This part carries the electrics of a small tracked mover and slides lengthwise into its extruded body. The body is 108 mm wide inside. Grooves 2.4 mm high, formed by ribs standing 3 mm out from each wall, hold the part's edges, and stops in the end caps are 313.2 mm apart.

Measure from the part's centre, x lengthwise. On top, 8 mm above the grooves' floor, sit a 200 × 100 mm board centred at x = -45, with fixings at 0 and ±95.5 mm lengthwise and ±45.5 mm across from its own centre, and a 44 × 56 mm board centred at x = 122, with fixings at ±17.5 and ±23.5 mm from its own. Beneath hangs a 520 g battery in a strap fixed at x = -40, y = ±38, which must come off while the boards stay on. The machine gets dropped. 1,500 a year.

A flat plate does this job, because the body's grooves already hold both long edges. It is laser-cut from 2 mm 5052 aluminium with no bends.

At 107 mm wide it has 0.5 mm a side in the body and still rests 2.5 mm on each rib; 2 mm of thickness leaves 0.4 mm in the groove, so it slides by hand. The length of 312.4 mm leaves 0.8 mm between the end stops, so the battery's weight cannot build up speed in a drop.

The large board covers the strap's fixings from above, so no nut could be held there. Two 5.4 mm holes take self-clinching M4 nuts, and the strap is screwed on from below. Ten 4.2 mm holes take press-in standoffs for the boards. The corners are rounded to 4 mm.

The part in build123d (millimetres):

```python
"""Tray. Slides into the chassis' rails with the boards on top and the battery beneath."""

from build123d import *

SIDES = ENDS = (-1, 1)
TRAY_T = 2
TRAY_L = 312.4
TRAY_W = 107
BATTERY_X = -40
STRAP_SCREW_Y = 38
BOARD_HOLE_INSET = 4.5
CONTROLLER, CONTROLLER_X, CHARGER, CHARGER_X = (200, 100), -45, (44, 56), 122


def board_holes(size):
    """One in each corner; the controller, the 200 mm board, has two more at the middle of its long edges."""
    columns = (-1, 0, 1) if size == CONTROLLER else ENDS
    return [(a * (size[0] / 2 - BOARD_HOLE_INSET), b * (size[1] / 2 - BOARD_HOLE_INSET)) for a in columns for b in SIDES]


STANDOFFS = [(x + a, b) for size, x in ((CONTROLLER, CONTROLLER_X), (CHARGER, CHARGER_X)) for a, b in board_holes(size)]
STRAP_SCREWS = [(BATTERY_X, s * STRAP_SCREW_Y) for s in SIDES]

with BuildPart() as tray:
    with BuildSketch():
        RectangleRounded(TRAY_L, TRAY_W, 4)
        with Locations(*STANDOFFS):
            Circle(2.1, mode=Mode.SUBTRACT)
        with Locations(*STRAP_SCREWS):
            Circle(2.7, mode=Mode.SUBTRACT)
    extrude(amount=TRAY_T)

result = tray.part
```
